A cable stripper is turned by hand through a crank. This is the arm between its shaft and its handle. The datum is the shaft's axis, in the arm's middle plane.

- The shaft end is 8.98 mm in diameter, with an M5 thread right across it in the middle plane. The arm must come off for drill drive.
- The handle's spindle has an M8 thread and enters from the machine's side. Its 90° countersunk head is 9.5 mm across and may stand 0.5 mm proud.
- The machine's base ends 11 mm from the middle plane, and the arm sweeps past it.
- The shaft needs up to 4.4 N m; the hand should give no more than 60 N.
- In a jam, 200 N acts on the handle, 37.7 mm outside the middle plane.
- The whole machine should be light.

Make 4,000 a year.

At 60 N, a torque of 4.4 N m needs a radius of at least 74 mm. The arm has 82 mm, which brings the hand force down to 54 N.

It is a piece of 6061-T6 flat bar, 12 × 16 mm and 107 mm long. It is sawn, then drilled, reamed and tapped in a jig. With half of its 12 mm on the inner side and the spindle's head 0.5 mm proud, it passes the base with 4.5 mm to spare.

The weakest section is at the shaft's bore, where the screw's hole takes part of one wall. The jam bends it with 16.4 N m, or 65 MPa, and twists it with 200 × 0.0377 = 7.5 N m, which is about 15 MPa of shear in the full bar. The alloy yields at about 240 MPa.

A 5.2 mm hole through the back lets an M5 screw pull the shaft against the bore. If friction gives way, the screw takes 16.4 / 0.0045 = 3.6 kN in shear, about 257 MPa. The M8 thread is countersunk on the inner side, so the spindle tightens against its own head.

The part in FreeCAD (millimetres):

```python
"""Crank arm. Origin: the middle of the shaft's bore."""

import FreeCAD as App
import Part
from FreeCAD import Vector

M4 = 4
M5 = 5
M6 = 6
M8 = 8
CLEAR = {M4: 4.5, M5: 5.2, M6: 6.6}  # close on M5, whose screws also locate
DRIVE_D = 9
ARM_T = 12
ARM_W = 16
CRANK_R = 82
ARM_BELOW = 13
ARM_ABOVE = 12
STUD_HEAD = 9.5
X = Vector(1, 0, 0)
Y = Vector(0, 1, 0)

arm = Part.makeBox(ARM_T, ARM_W, ARM_BELOW + CRANK_R + ARM_ABOVE,
                   Vector(-ARM_T / 2, -ARM_W / 2, -ARM_BELOW))

drive_bore = Part.makeCylinder(DRIVE_D / 2, ARM_T, Vector(-ARM_T / 2, 0, 0), X)
arm = arm.cut(drive_bore)

stud_hole = Part.makeCylinder(M8 / 2, ARM_T, Vector(-ARM_T / 2, 0, CRANK_R), X)
arm = arm.cut(stud_hole)

sink_depth = (STUD_HEAD - M8) / 2  # 90 degree countersink
countersink = Part.makeCone(M8 / 2, STUD_HEAD / 2, sink_depth,
                            Vector(ARM_T / 2 - sink_depth, 0, CRANK_R), X)
arm = arm.cut(countersink)

screw_hole = Part.makeCylinder(CLEAR[M5] / 2, ARM_W, Vector(0, 0, 0), Y)
arm = arm.cut(screw_hole)

result = arm.removeSplitter()
Part.show(result)
```
